Each pole of a five-pole plug clamps its copper core with two of these screws. An electrician tightens them with a flat screwdriver, perhaps several times in the plug's life.

Requirements, measured inward from the surface of the brass barrel:
- M4 x 0.7 thread through the first 3.5 mm of wall.
- Then a 4.5 mm wire bore, whose far wall is at 8.0 mm.
- The core may be as thin as 2.5 mm² or as thick as 6 mm², and its strands must not be cut.
- The full force must reach even the thinnest core.
- The neighbouring screw is 6.5 mm away, and both sit in a channel 6.5 mm wide.
- With the terminal open, the housing leaves 7.4 mm outside the barrel.
- Tightening torque 1.1 N m; damp air.
- 2,000,000 a year.

Two million a year calls for cold heading and thread rolling, with almost no waste. The steel is 23MnB4, hardened to class 8.8 and zinc plated. On a core of about 3.1 mm, 1.1 N m gives at most about 190 MPa of shear, well within that class.

Length is the main decision. The shank is 8.3 mm long. In an empty bore its rounded tip meets the curved wall 7.5 mm in, so the head stays 0.8 mm off the barrel. The head therefore never seats, and all the force goes into the core. The gap left under the tip is about 1 mm², less than the thinnest core.

The tip has a 1 mm radius, which presses the strands without cutting them. The head is 6 mm across, to pass the channel and clear the next screw, and 2.2 mm high. Its slot is 1 mm wide and 1.1 mm deep, which leaves half the head's height beneath it.

The model, in build123d:

```python
"""Terminal screw. Here z runs outward from the underside of the head, not inward from the barrel's surface."""

from build123d import *

EDGE_R = 0.4
SCREW_D = 4
SCREW_L = 8.3
HEAD_D, HEAD_H, SLOT_W, SLOT_H, TIP_R = 6, 2.2, 1, 1.1, 1


def rims(part, *places):
    """The round edges at these (radius, height)."""
    return [edge for edge in part.edges().filter_by(GeomType.CIRCLE) for r, z in places
            if abs(edge.radius - r) + abs(edge.center().Z - z) < 1e-3]


with BuildPart() as screw:
    # Small slotted head, and a rounded tip that spares the strands
    Cylinder(HEAD_D / 2, HEAD_H, align=(Align.CENTER, Align.CENTER, Align.MIN))
    Cylinder(SCREW_D / 2, SCREW_L, align=(Align.CENTER, Align.CENTER, Align.MAX))
    fillet(rims(screw, (HEAD_D / 2, HEAD_H)), EDGE_R)
    fillet(rims(screw, (SCREW_D / 2, -SCREW_L)), TIP_R)
    with Locations((0, 0, HEAD_H)):
        Box(HEAD_D, SLOT_W, 2 * SLOT_H, mode=Mode.SUBTRACT)

result = screw.part
```
